- Job: an upright in a patrol robot's steel frame. It holds an upper rail, with the deck and camera mast, above a middle rail.
- Datum: the middle rail's top face. The upper rail's underside lies 260 mm above it. Both rails are 25 mm wide, of square steel tube with 2 mm walls.
- Cover stand-offs, 14 mm across, sit on the outer face of some posts and of the rails, and on the back of the rearmost posts. On the outer side they come in two lengths, and those of one length must end in one plane.
- Self-adhesive cable mounts, 19 mm square, go on the inner face.
- Load: 400 N along the post, either way, and 25 N sideways at its top.
- Environment: inside a closed bay; the whole frame is coated after joining.
- Number: 1,200 a year.

The loads are small, so the neighbours set the section. I take 25 × 25 × 2 mm square tube in S235, sawn square to 260 mm. Its outer face then lies flush with the rails, and stand-offs of one length end in one plane. The flat inner face is wide enough for a 19 mm cable mount.

The section has about 180 mm² of metal, so 400 N gives 2.2 MPa. With both ends held, 25 N sideways adds 25 × 130 / 1,228 = 2.6 MPa. The 2 mm wall matches the rails', which makes the welds at both ends easy to balance: fillets across the front and back, and along the two flush sides a bead that fills the groove over the rail's rounded edge. The rearmost posts are flush with the rails' ends too, so across their back a flat seam takes the fillet's place.

Those welds close the tube. A 3 mm hole at mid-length lets the heated air out, so it doesn't blow through the last of the weld.

The model, in CadQuery:

```python
"""Tall post."""

import cadquery as cq

TUBE, TUBE_WALL, TUBE_R = 25, 2, 3
MIDDLE_Z, UPPER_Z = 302.5, 587.5


def frame_tube(length):
    bore = TUBE - 2 * TUBE_WALL
    outside = (
        cq.Workplane("XY")
        .box(TUBE, TUBE, length, centered=(True, True, False))
        .edges("|Z")
        .fillet(TUBE_R)
    )
    inside = (
        cq.Workplane("XY")
        .box(bore, bore, length, centered=(True, True, False))
        .edges("|Z")
        .fillet(TUBE_R - TUBE_WALL)
    )
    vent = (
        cq.Workplane("YZ", origin=(TUBE / 2, 0, length / 2))
        .circle(3 / 2)
        .extrude(-TUBE_WALL)
    )  # vent for welding
    return outside.cut(inside).cut(vent)


def make_tall_post():
    return frame_tube(UPPER_Z - MIDDLE_Z - TUBE)


result = make_tall_post()
```
